Design the sliding element that holds a tractor's brake accumulators at 30 bar from a 220 bar pump.
- It slides in an iron bore, 12 mm H5, that opens into a 22 mm spring chamber. Datum: the chamber's floor, positive into the bore.
- Pump oil enters by a 5 mm hole at 36.5 mm; reduced oil leaves by a 7 mm hole at 24 mm. The bore's far end, beyond 60 mm, is a closed space.
- A spring, 20 mm outside and 13.6 mm inside, pushes into the bore with 263 N at rest, rising by 25 N/mm. Its inner end sits 4 mm outside the floor at rest.
- A fixed 12.5 mm stop stands 13.5 mm outside the floor. Travel: 4.5 mm.
- Supply must shut at 30 bar, without hunting.
- No soft seals; leakage goes to drain. Faults reach 50 bar.
- Oil -20 to 100 °C; 3,000 a year.

With no soft seals, the fit does the sealing. The spool is 100Cr6, turned, hardened and ground to 11.99 mm h5, which slides in the bore with hundredths of play.

30 bar on 113 mm² is 339 N, which the spring reaches after 3 mm. The 7 mm neck runs from 21.5 to 37 mm, so its rear edge starts 3 mm past the near side of the pump hole and shuts it just then.

Reduced oil must push on the far end. A 1.5 mm cross hole in the neck leads into a 3 mm axial hole to that end, and its small bore damps the motion.

A 19 mm head, 4 mm thick, rests on the chamber floor and carries the spring, so the spool can only go in the right way round. A 12.5 mm pilot centres the spring and meets the stop after 4.5 mm. Beneath the head an 8 mm relief lets the grinding wheel run out.

Six shallow grooves even out the pressure round the lands, so the spool does not stick to one side.

The model, in build123d:

```python
"""Reducing spool."""

from build123d import *

REDUCER_D = 12
REDUCER_LENGTH = 58
REDUCER_NECK, REDUCER_GROOVES = (7, 21.5, 37), (9, 13, 17, 41, 46, 51)
REDUCER_SENSE = 29  # cross hole that leads reduced oil behind the spool
HEAD_D, HEAD, HEAD_PILOT, HEAD_NECK = 19, 4, 5, (8, 0, 5.5)  # the spool's own head carries the spring
SEAT_STEM = 12.5
SPOOL_PLAY = 0.01
NECK_FILLET = 1.5
BALANCE_WIDTH, BALANCE_DEPTH, SENSE_D, DAMPING_D = 0.8, 0.4, 3, 1.5
UP = (Align.CENTER, Align.CENTER, Align.MIN)


def section(*points):
    """Half the section of a round piece, from (diameter, z) points."""
    with BuildSketch(Plane.XZ) as half:
        with BuildLine():
            Polyline([(d / 2, z) for d, z in points], close=True)
        make_face()
    return half.sketch


def band(root, z0, z1, outside=50):
    return section((root, z0), (outside, z0), (outside, z1), (root, z1))


def spool(bore, length, neck, grooves):
    with BuildPart() as p:
        Cylinder((bore - SPOOL_PLAY) / 2, length, align=UP)
        chamfer(p.edges().filter_by(GeomType.CIRCLE), 0.3)
        revolve(band(*neck), Axis.Z, mode=Mode.SUBTRACT)
        fillet(p.edges().filter_by(GeomType.CIRCLE).group_by(SortBy.RADIUS)[0], NECK_FILLET)
        for z in grooves:  # even out the pressure round the lands
            revolve(band(bore - 2 * BALANCE_DEPTH, z, z + BALANCE_WIDTH), Axis.Z, mode=Mode.SUBTRACT)
    return p.part


with BuildPart() as p:
    add(spool(REDUCER_D, REDUCER_LENGTH, REDUCER_NECK, REDUCER_GROOVES))
    with BuildSketch(Plane.XZ), Locations((HEAD_NECK[0] / 2, 0)):  # run-out for the grinding wheel
        RectangleRounded(REDUCER_D, HEAD_NECK[2], NECK_FILLET, align=Align.MIN)
    revolve(axis=Axis.Z, mode=Mode.SUBTRACT)
    revolve(section((0, 0), (HEAD_D, 0), (HEAD_D, -HEAD), (SEAT_STEM + 1, -HEAD), (SEAT_STEM, -HEAD - 0.5),
                    (SEAT_STEM, 1.5 - HEAD - HEAD_PILOT), (SEAT_STEM - 3, -HEAD - HEAD_PILOT), (0, -HEAD - HEAD_PILOT)), Axis.Z)
    with Locations((0, 0, REDUCER_LENGTH)):
        Hole(SENSE_D / 2, REDUCER_LENGTH - REDUCER_SENSE + 1)
    with Locations(Location((0, 0, REDUCER_SENSE), (90, 0, 0))):
        Hole(DAMPING_D / 2)

result = p.part
```
